- Lower anchor for a spring that pulls a jack's empty claw down.
- Two per jack, so 6,000 a year.
- It stands on the flat top of a steel base. Heights are from there, and sideways distances from the spring's centre line.
- The spring ends in a closed loop of 2.3 mm wire, 14.4 mm inside. It pulls straight up and bears at height 20.25.
- Pull: about 185 N at full lift, estimated.
- The claw's side slides past 11.3 mm from the centre line.
- The loop is hooked on by hand at the end of assembly. Oily floor, some grit.

At 185 N the strength hardly matters: 53 MPa beside the hole, as summed below. The spring's loop sets the sizes.

The lug is 6 mm S355 plate, 16 mm wide and 30 mm high. A 6.5 mm hole gives the 2.3 mm wire ample room. Its centre is at 17 mm, which puts its upper edge at the required 20.25 mm.

The 9.75 mm of steel above the hole must fit inside the loop. Across a 6 mm plate the loop has 13.1 mm of height, so 3.3 mm is spare.

A closed loop has no way into a closed hole, so a 4 mm slot runs from the hole, level with its centre, out through the edge away from the claw. Across the plate the curved wire takes 3.0 mm of the slot, and the 11 mm of steel above it leaves 2.1 mm of the loop's height spare. The loop slides on sideways, and the pull lifts its wire behind a 1.25 mm lip. The one leg left beside the hole, 4.75 × 6 mm, bends as well as pulls: 185 / 28.5 + 185 × 5.63 / 22.6 = 53 MPa, still little for S355.

Half the width is 8 mm, which leaves 3.3 mm to the moving claw. The outline, hole and slot are laser cut in one go, the piece is tumbled to take the edges off, and its square foot is welded to the base with the slot facing away from the claw. Turned round, the same piece serves the other side.

CAD program (CadQuery, mm):

```python
"""Spring lug, drawn lying flat: X points away from the claw, Y is the height above the base, Z goes through the plate."""

import cadquery as cq

LUG_T, LUG_H, LUG_HOLE_Z = 6, 30, 17
LUG_W, LUG_R, LUG_HOLE = 16, 4, 6.5
LUG_SLOT = 4  # the spring's closed loop slides in through it

lug = (
    cq.Workplane("XY")
    .box(LUG_W, LUG_H, LUG_T, centered=(True, False, False))
    .edges("|Z and >Y")
    .fillet(LUG_R)
    .faces(">Z")
    .workplane(origin=(0, LUG_HOLE_Z, 0))
    .hole(LUG_HOLE)
    .cut(cq.Workplane("XY", origin=(0, LUG_HOLE_Z, 0)).box(LUG_W, LUG_SLOT, LUG_T, centered=(False, True, False)))
)

result = lug
```
